Needed: the outer wall of a robot's head, 500 a year, enclosing front, top and rear above a floor plate that spans x -93 to 77.4 and y ±109. Origin is the middle of the top face of the frame bar under the head, x to the rear. The rear carries a touch screen with a body of 165 x 100 mm and a glass of 200 x 112 mm, which sits about 1 m above the floor and is read by standing staff; the front takes a 210 x 100 mm face panel. On top go a 65 mm camera sleeve at (-27, 0), with an 18 mm lead port and three M3 screws on a 20 mm radius, and a stop button at (-17, 76) in a 16.2 mm hole, pressed with about 20 N. Side plates are welded in at y ±109. It is wiped daily.

Staff look down at the screen, so I lean the rear wall 30° back from upright. The front leans 16°, and the top between them is flat. All three are one sheet of 1.5 mm DC01 with two bends, which leaves no seams on the faces that are wiped.

At 108 mm high, the rear slope is 124.7 mm long and carries the 112 mm glass with about 6 mm over at each end. The opening is 165.6 x 100.6 mm, so the screen's body drops in while its glass covers the cut edge.

The top is 84 mm long. Its bends have a 6 mm outside radius, and the 65 mm sleeve still stands wholly on the flat, about 1 mm from the front bend.

At 222 mm wide, the sheet reaches 2 mm past the side plates. That step gives the weld a corner to sit in. The shell is coated together with them.

CAD program (build123d, mm):

```python
"""Head shell."""

from math import cos, radians, sin, tan
from build123d import *

SKIN = 1.5  # sheet thickness
CLEAR = {3: 3.4, 4: 4.5, 5: 5.5, 6: 6.6}  # clearance holes
BUTTON_HOLE = 16.2
HEAD_X0, HEAD_TOP, HEAD_W, HEAD_H, HEAD_R = -96, 84, 222, 108, 6
FACE_ANGLE = 16
SCREEN_ANGLE = 30
HEAD_X1 = HEAD_X0 + HEAD_H * tan(radians(FACE_ANGLE))
HEAD_X2 = HEAD_X1 + HEAD_TOP
HEAD_X3 = HEAD_X2 + HEAD_H * tan(radians(SCREEN_ANGLE))
SCREEN_BODY = (165, 100, 14)
SENSOR_X = -27
SENSOR_SCREW_R = 20
SENSOR_PORT = 18
STOP_AT = (-17, 76)
UP = (Align.CENTER, Align.CENTER, Align.MIN)
CUT = Mode.SUBTRACT


def ring_of(radius, count, start=0):
    return [(radius * cos(radians(start + 360 * k / count)), radius * sin(radians(start + 360 * k / count))) for k in range(count)]


def rods(places, d, z0, z1, mode=Mode.ADD, draft=0):
    """Upright cylinders; with draft they narrow from z0 toward z1."""
    far = d / 2 - abs(z1 - z0) * tan(radians(draft))
    with Locations(*[(x, y, min(z0, z1)) for x, y in places]):
        if draft:
            Cone(*((d / 2, far) if z1 > z0 else (far, d / 2)), abs(z1 - z0), align=UP, mode=mode)
        else:
            Cylinder(d / 2, abs(z1 - z0), align=UP, mode=mode)


def holes(places, d, z0, z1, draft=0):
    rods(places, d, z0, z1, CUT, draft)


def outline(plane, points):
    """A polygon; a third number rounds that corner."""
    with BuildSketch(plane) as sketch:
        Polygon(*[p[:2] for p in points], align=None)
        for x, y, radius in [p for p in points if len(p) > 2]:
            fillet(sketch.vertices().sort_by_distance((x, y, 0))[0], radius)
    return sketch.sketch


def folded(plane, points, t, r=None):
    """The section of a sheet bent at each point of a path, with the metal on the path's left."""
    r = r or t
    path = [Vector(*p) for p in points]
    ways = [(b - a).normalized() for a, b in zip(path, path[1:])]
    near, far = [], []
    for p, a, b in zip(path, ways[:1] + ways, ways + ways[-1:]):
        q = p + Vector(-a.Y - b.Y, a.X + b.X) * (t / (1 + a.dot(b)))
        turn = a.cross(b).Z
        radii = [(), ()] if abs(turn) < 1e-9 else [(r + t,), (r,)] if turn > 0 else [(r,), (r + t,)]
        near.append((p.X, p.Y, *radii[0]))
        far.append((q.X, q.Y, *radii[1]))
    return outline(plane, near + far[::-1])


def span(section, way, start, end, mode=Mode.ADD):
    """Extrudes a section that is drawn through the origin, from start to end along an axis."""
    extrude(Pos(way.direction * start) * section, amount=end - start, dir=way.direction, mode=mode)


def slope_plane(x0, x1, angle):
    """The middle of a sloping wall of the head: x across, z outward."""
    return Plane(((x0 + x1) / 2, 0, HEAD_H / 2), x_dir=(0, 1, 0), z_dir=(cos(radians(angle)), 0, sin(radians(angle))))


SCREEN_PLANE = slope_plane(HEAD_X2, HEAD_X3, SCREEN_ANGLE)
SENSOR_SCREWS = ring_of(SENSOR_SCREW_R, 3)

top = (HEAD_H - SKIN, HEAD_H)
with BuildPart() as shell:
    span(folded(Plane.XZ, [(HEAD_X3, 0), (HEAD_X2, HEAD_H), (HEAD_X1, HEAD_H), (HEAD_X0, 0)], SKIN, HEAD_R - SKIN), Axis.Y, -HEAD_W / 2, HEAD_W / 2)
    holes([(SENSOR_X, 0)], SENSOR_PORT, *top)
    holes([(SENSOR_X + x, y) for x, y in SENSOR_SCREWS], CLEAR[3], *top)
    holes([STOP_AT], BUTTON_HOLE, *top)
    with BuildSketch(SCREEN_PLANE):
        RectangleRounded(SCREEN_BODY[0] + 0.6, SCREEN_BODY[1] + 0.6, 2)
    extrude(amount=-SKIN, mode=CUT)

result = shell.part
```
